We need a cover for the open underside of a pedal's cast aluminium housing. Take the centre of the housing's rim as datum, z up.

The rim is 60 x 112 mm with 5 mm corners. Its opening is 56 x 108 mm, narrowing upward by 2 degrees a side, with a 3 mm radius post round each screw hole at (±25, ±51). The posts run into the opening's walls with 2.8 mm fillets. The cover must not slide about on the rim. M3 x 10 countersunk screws hold it; the holes are tapped 7.5 mm deep and want at least 5 mm of screw.

Switch lugs end 2 mm above the rim plane, and their wires need 3 mm below the lugs. Four 10 mm rubber feet stick on underneath at (±20, ±41). When a player stamps, the nearer two carry 150 N each.

Indoor use, 60 g at most, 3,000 a year.

The cover has to be deep at the screws and hollow in the middle, which suits die casting. I use the housing's alloy, A380, brushed to match; it weighs about 44 g.

It is 4 mm deep, so a 10 mm screw enters the housing by 6 mm. The corners stay solid because the countersink takes 1.7 mm, and a 2 mm floor would leave only 0.3 mm under the head. Elsewhere the floor is 2 mm thick and lies 2 mm below the rim plane, which gives the wires 4 mm under the lugs.

A lip 1.5 mm high follows the opening and its posts with 0.35 mm of play, enough to locate the lid without fitting the casting by hand. It is about 1.2 mm thick, with 5 degrees of draft to leave the die. The outside has 2 degrees, and the bottom edge is rounded to 1 mm.

The part in CadQuery (millimetres):

```python
"""Lid."""

import cadquery as cq

WIDTH, LENGTH, CORNER_R = 60, 112, 5
LID_H = 4
DRAFT = 2
LID_R = 1
WALL, POST_R, BLEND_R, ROOT_R = 2, 3, 2.8, 0.8
LIP_W, LIP_H, LIP_R, LIP_PLAY, LIP_DRAFT = 1.2, 1.5, 0.3, 0.35, 5
SCREW_HOLE = 3.4
HEAD_D = 6.72
CORNERS = [(-1, -1), (1, -1), (1, 1), (-1, 1)]
SCREWS = [(i * (WIDTH / 2 - CORNER_R), j * (LENGTH / 2 - CORNER_R)) for i, j in CORNERS]


def room(height, taper, edge_r, inset=0):
    # The drafted space inside the walls and corner posts, from the seam upward
    wall, post = WALL + inset, POST_R + inset
    x, y = SCREWS[2]
    outline = (
        cq.Sketch()
        .rect(WIDTH - 2 * wall, LENGTH - 2 * wall)
        .rarray(WIDTH, LENGTH, 2, 2)
        .rect(2 * (CORNER_R + post), 2 * (CORNER_R + post), mode="s")
        .reset()
        # Only the corners at the posts lie within the screw pattern
        .vertices(cq.selectors.BoxSelector((-x, -y, -1), (x, y, 1)))
        .fillet(post)
        .reset()
        .vertices("<X or >X or <Y or >Y")
        .fillet(BLEND_R - inset)
        .reset()
    )
    return (
        cq.Workplane("XY")
        .placeSketch(outline)
        .extrude(height, taper=taper)
        .faces(">Z")
        .edges()
        .fillet(edge_r)
    )


def lid_casting():
    outline = cq.Sketch().rect(WIDTH, LENGTH).vertices().fillet(CORNER_R).reset()
    casting = (
        cq.Workplane("XY")
        .workplane(invert=True)
        .placeSketch(outline)
        .extrude(LID_H, taper=DRAFT)
        .faces("<Z")
        .edges()
        .fillet(LID_R)
    )
    recess = (
        room(LIP_H + LID_H - WALL, LIP_DRAFT, ROOT_R, LIP_PLAY + LIP_W)
        .rotate((0, 0, 0), (1, 0, 0), 180)
        .translate((0, 0, LIP_H))
    )
    return casting.union(room(LIP_H, LIP_DRAFT, LIP_R, LIP_PLAY)).cut(recess)


result = (
    lid_casting()
    .faces("<Z")
    .workplane(centerOption="CenterOfBoundBox")
    .pushPoints(SCREWS)
    .cskHole(SCREW_HOLE, HEAD_D, 90)
)
```
